A pair of these levers, side by side, turns the foot tray of an ankle trainer. An actuator's rod pushes on a 6.3 mm pin held between them.

Coordinates are in mm from the ankle axis, x toward the heel and z up, with the sole level:
- pin at (69.5, -27.5), put in from the machine's middle
- 12 mm steel cross bar at (76, -48.5), running to both tray walls
- top of the tray's steel floor at z = -72.5, ending at x = 68
- back of the heel cup at x = 49 beside the levers

The rod's eye is 20 wide and centred between the pair. The rod carries up to 548 N either way. In this position it leaves the pin rearward, 33.5 degrees upward, and the actuator's nose is 34 from the pin; a finger needs 25 of that. For the same reason nothing may pass outside a radius of 101 from the axis. Four thousand a year; the tray is welded steel.

Each lever takes half the rod's force, 274 N. In 4 mm plate, less a 0.5 mm chamfer, the pin bears at 274 / (6.3 x 3.5) = 12 MPa, low enough for a dry pin that only rocks.

A flat S235 plate does the job: it welds to the tray, and laser cutting needs no tool for the outline. It stands on the tray's floor with a 12 mm foot, from x = 54 to 66, clear of the heel cup. A 12.2 mm hole takes the cross bar, so the load reaches both walls and not just the thin floor.

Finger gaps set the outline. Round the pin the corners have a radius of 7.5 mm, so the lever reaches only 8.2 mm toward the actuator and leaves 25.8. The rear corner, with a radius of 10 mm, stays within 100.4 mm of the axis.

Welding moves the pair, so the 6.4 mm pin holes are reamed in line afterwards. Cut at that finished size, they would leave the reamer nothing to cut, so the laser cuts them at 6 mm, for 0.2 mm a side. One mouth has a 0.7 mm chamfer, of which the reamer leaves 0.5 mm to lead the pin in. Both levers face the same way, so one drawing serves.

The model, in FreeCAD:

```python
"""Heel lever, drawn flat: x is the brief's x, y is the brief's z, and the face at z = 0 looks toward the machine's middle."""

import math
import FreeCAD as App
import Part
from FreeCAD import Vector

SHEET = 2
LUG_T = 4
TRAY_LOW = -74.5
HEEL_PIN = (69.5, -27.5)
HEEL_BAR_AT = (76, -48.5)
HEEL_BAR_HOLE = 12.2
HEEL_LEVER = [(54, TRAY_LOW + SHEET), (66, TRAY_LOW + SHEET), (88, -51, 10), (75, -19.5, 7.5), (62.5, -19.5, 7.5)]  # beside the heel
PIN_HOLE = 6  # as laser cut; the welded pair is reamed in line to 6.4
EDGE = 0.7  # lead-in chamfer, of which the reamer leaves 0.5


def corners(path):
    """Each corner of a path: its point, the ways in and out, the turn (left is positive) and the radius."""
    points, found = [Vector(p[0], p[1], 0) for p in path], []
    for k, here in enumerate(points):
        way_in = (here - points[k - 1]).normalize()
        way_out = (points[(k + 1) % len(path)] - here).normalize()
        turn = math.atan2(way_in.cross(way_out).z, way_in.dot(way_out))
        found.append((here, way_in, way_out, turn, path[k][2] if len(path[k]) > 2 else 0))
    return found


def rounded(path):
    """The line through a list of corners."""
    arcs = []
    for here, way_in, way_out, turn, radius in corners(path):
        reach = radius * math.tan(abs(turn) / 2)
        inward = (way_out - way_in).normalize()
        middle = here + inward * (radius / math.cos(turn / 2) - radius)
        arcs.append((here - way_in * reach, middle, here + way_out * reach, radius))
    edges = []
    for (_, _, last, _), (start, middle, end, radius) in zip([arcs[-1], *arcs], arcs):
        if (start - last).Length > 1e-6:
            edges.append(Part.LineSegment(last, start).toShape())
        if radius:
            edges.append(Part.Arc(start, middle, end).toShape())
    return Part.Wire(edges)


def outline(path):
    """The face inside a list of corners."""
    return Part.Face(rounded(path))


def pin_mouth(plate):
    return [
        e for e in plate.Edges
        if isinstance(e.Curve, Part.Circle)
        and abs(e.Curve.Radius - PIN_HOLE / 2) < 1e-4
        and abs(e.CenterOfMass.z) < 1e-4
    ]


def heel_lever():
    plate = outline(HEEL_LEVER).extrude(Vector(0, 0, LUG_T))
    bar_hole = Part.makeCylinder(HEEL_BAR_HOLE / 2, LUG_T + 2, Vector(*HEEL_BAR_AT, -1))
    pin_hole = Part.makeCylinder(PIN_HOLE / 2, LUG_T + 2, Vector(*HEEL_PIN, -1))
    return plate.cut(bar_hole).cut(pin_hole)


lever = heel_lever()
lever = lever.makeChamfer(EDGE, pin_mouth(lever))

result = lever
Part.show(result)
```
